- Gives a light robot its grip on a smooth, clean table.
- Sits in a wheel groove 1.9 mm wide, with a floor 22.6 mm across between flanges of 24 mm.
- Must stay put without glue and be fitted by hand.
- Must stand clear of the flanges all round. A 23 mm gear on the same axle needs at least 0.5 mm to the floor.
- The wheels together carry 0.26 N at rest and should pass on 0.20 N of drive, reversing about twelve times a second each way.
- Four to a robot, 4,000 a year.

Passing 0.20 N with 0.26 N of load takes a friction of about 0.8, which natural rubber can reach on a clean table and hard plastics cannot.

A square-cut ring is all the groove needs, so the tyre is sliced from rubber tube and has no mould. It is 1.8 mm wide, 0.1 mm less than the groove. The bore is 22 mm, so it stretches by 2.7 % on the 22.6 mm floor: enough to hold it without glue, and little enough to roll on by hand.

The outside is 24.6 mm before fitting and about 25.1 mm after. That puts the tread some 0.6 mm outside the flanges and gives the gear about 1 mm to the floor.

CAD program (build123d, mm):

```python
"""Tyre."""

from build123d import *

TYRE_D, TYRE_W = 24.6, 1.8
TYRE_BORE = 22  # drawn unstretched, into the groove's floor; fitted, the tyre stands 0.3 prouder

with BuildPart() as tyre:
    with BuildSketch():
        Circle(TYRE_D / 2)
        Circle(TYRE_BORE / 2, mode=Mode.SUBTRACT)
    extrude(amount=TYRE_W / 2, both=True)

result = tyre.part
```
